- Removable lid over a drone's battery. The owner takes it off by hand, without tools; an ordinary grip on the drone must not release it.
- Datum: x from the mid-plane, y to the tail, z from the ground. Outside: egg with half-axes 49.5 x 84 x 49.5 about (0, 0, 64).
- Edges: front shell at y = -12.5 - 0.7(z - 73.8); frame at z = 72.8 - 0.08y; tail cap, behind y = 45, at z = 69.2 + 0.3(y - 45).
- Each side of the frame has an air slot, y 26.5 to 42.5, upper edge at z = 58.4. The frame's inner wall there is at |x| = 40.9 (y = 33).
- On top, at x = 0: four light bars 1.4 x 5.8, at y = -5, 2.6, 10.2 and 17.8, and a 13 mm button at y = 34.
- Battery top, 28 mm wide: z = 101.
- 30,000 a year.

It must hold in flight and in a carrying hand, and yet come off by hand, so it snaps on, and a squeeze of its flanks doesn't work the catch. Two hooks, 7 mm wide, hang inside the frame and put 0.7 mm barbs under the upper edges of the air slots. The barbs' upper faces slope by 35°, so that a firm lift draws them inward. The owner puts his fingertips under the rim, which stands 1.5 mm out over the frame, and lifts first one side, then the other. Bent by the barb's 0.7 mm over 11.9 mm, a root 1.6 mm thick strains by 1.5 × 1.6 × 0.7 / 11.9², or 1.2 %. With a barb of 1.2 mm it would strain by 2.0 %. PC-ABS takes that now and then, but the lid comes off at every battery change, and for that about 1.5 % is the limit. The hooks are 1.36 mm thick at the tip and 1.6 mm at the root. The root's outer corner, under the shoulder, is rounded by 0.3 mm, for the bend pulls just there.

A plain 1.5 mm skin would give way under a normal grip as well. Two arched ribs, 0.6 mm thick at their feet, 0.9 mm at the crown and 5.5 mm deep, at y = -11.2 and 25, stiffen the flanks and still pass over the battery. With feet of 0.8 mm and a draft of 0.55° they would be 1.5 mm at the crown, as thick as the skin, and sink a line into the top. So their draft is 0.25°, and their slots in the mould are polished along the pull.

The ribs alone don't stiffen the flanks enough. With 20 mm of skin, each has a second moment of about 70 mm⁴; as a half ring of radius 45 mm, its ends go in by 0.785 × 45³ / (2300 × 70) = 0.44 mm per newton. So 3 N a side on the two, and a few more for the skin between them, would free the barbs, while carrying the 0.86 kg drone by its flanks takes 14 N a side at a friction of 0.3: an ordinary grip would release the lid. So two props, 0.7 mm thick at their feet, reach in from the flank beside each hook, at y = 28 and 38.4. Their feet hang 0.2 mm outside the wall of the battery's bay, which stands at |x| = 29.3 up to z = 69, and stop the flank there. A grip then draws the barbs by only some 0.25 mm. To put the lid on, the owner presses on its top until the rim lies on the frame: if he squeezes the flanks meanwhile, even lightly, the props' feet land on top of that wall and the lid stops 3 mm too high.

A hook's stiffness is 3 × 2300 × 2.1 / 11.9³ = 8.6 N/mm, so its barb's 0.7 mm take 6 N. On the slope, at a friction of 0.3 (17°), that makes a lift of 6 × tan(90° - 35° + 17°) = 18 N a side, which fingertips manage. In a carrying hand 0.45 mm of the barb is left, and each hook still holds 12 N, so that even one alone carries the drone's 8.5 N. To pull both off by the smooth flanks, a hand would have to press with 24 / (2 × 0.3) = 40 N a side, nearly three times what carrying takes. Should the barbs' friction fall to 0.2, each hook still holds 9 N in that hand.

A small tongue at the rear slips inside the tail cap and locates that end. The light slots are 1.6 x 6 mm and the button's hole is 13.7 mm, so neither part rubs. The shell is injection moulded, with a slide under each rim for the barb.

CAD program (CadQuery, mm):

```python
"""Rear shell."""

import math
import cadquery as cq

FAR = 120  # beyond the body
GAP = 0.1  # at seams
WALL = 1.5
RIB_COVE = 0.4
EGG_R, EGG_HALF, EGG_Z = 49.5, 84, 64
SEAM_Z, SEAM_SLOPE = 72.8, 0.08  # the top shells' rim, which rises towards the nose
TAIL_Y = 45
TAIL_RISE = 0.3
SPLIT_Y, SPLIT_LEAN = -12.5, 0.7  # seam between front and rear shell
HOOK_Y, HOOK_W, HOOK_T, HOOK_PLAY, BARB = 33, 7, 1.36, 0.3, 0.7  # 1.36 thick at the tip, 1.6 at the root
HOOK_COVE = 0.3  # under the hook's shoulder, where the bend pulls
PROPS_Y, PROP_T, PROP_X, PROP_Z, PROP_FOOT = (28, 38.4), 0.7, 29.45, 66, 5  # they stop the flanks on the battery's bay
ARCHES_Y, ARCH_T, ARCH_DEEP = (-11.2, 25), 0.6, 5.5  # ribs that stiffen the flanks
TONGUE_Y, TONGUE_Z, TONGUE = 77.45, 76.5, (4, 1.2)  # locates the rear shell inside the tail cap
LIGHTS, LIGHT_Y, LIGHT_PITCH, LIGHT_L, LIGHT_W = 4, -5, 7.6, 6, 1.6
BUTTON_Y = 34
BUTTON_D = 13
BUTTON_PLAY = 0.35
ROOM_X, ROOM_Y, ROOM_SHIFT = 44.7, 76.8, 2  # the oval inside the frame's wall
LOUVRE_Z = 57
LOUVRE_H = 1.4
CASE_TOP = 101


def tan(degrees):
    return math.tan(math.radians(degrees))


def flared(u, v, wide, long, start, draft):
    """A rectangular post from start up to FAR; it widens by the draft on its way."""
    high = FAR - start
    more = 2 * high * tan(draft)
    return (
        cq.Workplane("XY", origin=(u, v, start))
        .rect(wide, long)
        .workplane(offset=high)
        .rect(wide + more, long + more)
        .loft(ruled=True)
    )


def across(profile):
    """A side view (y, z) drawn through the whole body."""
    return cq.Workplane("YZ", origin=(-FAR, 0, 0)).polyline(profile).close().extrude(2 * FAR)


def seam(y):
    return SEAM_Z - SEAM_SLOPE * y


def egg(depth=0):
    """The egg, or a skin so deep inside it; the joint of its face lies below."""
    r, half = EGG_R - depth, EGG_HALF - depth
    ball = cq.Solid.makeSphere(1, cq.Vector(0, 0, 0), cq.Vector(0, 0, 1), -90, 90, 360)
    # the ball's poles go to the nose and the tail
    return ball.transformGeometry(cq.Matrix([[0, -r, 0, 0], [0, 0, half, 0], [-r, 0, 0, EGG_Z], [0, 0, 0, 1]]))


def over_seam():
    corner = seam(TAIL_Y)
    return across([(-FAR, seam(-FAR)), (TAIL_Y, corner), (FAR, corner + TAIL_RISE * (FAR - TAIL_Y)), (FAR, 2 * FAR), (-FAR, 2 * FAR)])


def ahead_of_split(back=0):
    return across([(-2 * FAR, 0), *((SPLIT_Y + back - SPLIT_LEAN * (z - seam(SPLIT_Y)), z) for z in (0, 1.5 * FAR)), (-2 * FAR, 1.5 * FAR)])


def light_spots():
    return [LIGHT_Y + k * LIGHT_PITCH for k in range(LIGHTS)]


def hook_plane():
    """On the frame's inner wall at the rear shell's right hook: u points outward, v up."""
    t = (HOOK_Y - ROOM_SHIFT) / ROOM_Y
    s = math.sqrt(1 - t * t)
    return cq.Plane(origin=(ROOM_X * s, HOOK_Y, 0), xDir=(s / ROOM_X, t / ROOM_Y, 0), normal=(t / ROOM_Y, -s / ROOM_X, 0))


def hook_part(section):
    return cq.Workplane(hook_plane()).workplane(offset=-HOOK_W / 2).polyline(section).close().extrude(HOOK_W)


def prop(y):
    """Reaches in from the right flank to the battery's bay; only its foot hangs below the frame's rim."""
    plate = flared((PROP_X + FAR) / 2, y, FAR - PROP_X, PROP_T, PROP_Z, 0.25).intersect(egg(WALL / 2))
    below = cq.Workplane("XY", origin=(PROP_X + PROP_FOOT, y - 2, 0)).box(FAR, 4, seam(y) + 0.5, centered=False)
    return plate.cut(below)


def at_arch_root(edge):
    """Whether the edge lies on the shell's inner skin, along one of the arches."""
    spots = [edge.positionAt(t) for t in (0, 0.5, 1)]
    r, half = EGG_R - WALL, EGG_HALF - WALL
    return all(
        min(abs(p.y - y) for y in ARCHES_Y) < ARCH_T
        and abs(math.hypot(p.x / r, p.y / half, (p.z - EGG_Z) / r) - 1) < 1e-3
        for p in spots
    )


top = LOUVRE_Z + LOUVRE_H - GAP
# the barb slopes above and below, so that it snaps in and out
blade = hook_part([(-HOOK_PLAY - HOOK_T, top - 2), (-HOOK_PLAY, top - 2), (-HOOK_PLAY, top - 1.36), (BARB, top - 0.66), (BARB, top - 0.56), (-HOOK_PLAY, top + 0.14),
                   (0.1, FAR - 20), (-HOOK_PLAY - HOOK_T - 0.4, FAR - 20)])
shoulder = hook_part([(-0.6, top), (1.3, top), (1.7, FAR - 20), (-0.6, FAR - 20)])  # lies over the frame's rim
under_shoulder = hook_plane().toWorldCoords((-0.2, seam(HOOK_Y), 0))
hook = (
    blade.union(shoulder.intersect(over_seam()))
    .edges(cq.selectors.NearestToPointSelector(under_shoulder.toTuple()))
    .fillet(HOOK_COVE)
    .intersect(egg(WALL / 2))
)

shell = cq.Workplane(obj=egg()).cut(egg(WALL)).intersect(over_seam().cut(ahead_of_split(2 * GAP)))
shell = shell.union(hook).union(hook.mirror("YZ"))  # catch in the frame's air slots

for y in ARCHES_Y:
    arch = flared(0, y, FAR, ARCH_T, seam(y) + 1, 0.25).intersect(egg(WALL / 2)).cut(egg(WALL + ARCH_DEEP))
    shell = shell.union(arch)
shell = shell.edges().filter(at_arch_root).fillet(RIB_COVE)

shell = shell.union(flared(0, TONGUE_Y, *TONGUE, TONGUE_Z, 0.6).intersect(egg(WALL / 2)))
for y in PROPS_Y:
    shell = shell.union(prop(y)).union(prop(y).mirror("YZ"))

lights = (
    cq.Workplane("XY", origin=(0, 0, CASE_TOP))
    .pushPoints([(0, y) for y in light_spots()])
    .rect(LIGHT_W, LIGHT_L)
    .extrude(FAR - CASE_TOP)
    .edges("|Z")
    .fillet(0.5)
)
button = cq.Workplane("XY", origin=(0, BUTTON_Y, CASE_TOP)).circle(BUTTON_D / 2 + BUTTON_PLAY).extrude(FAR - CASE_TOP)

result = shell.cut(lights).cut(button)
```
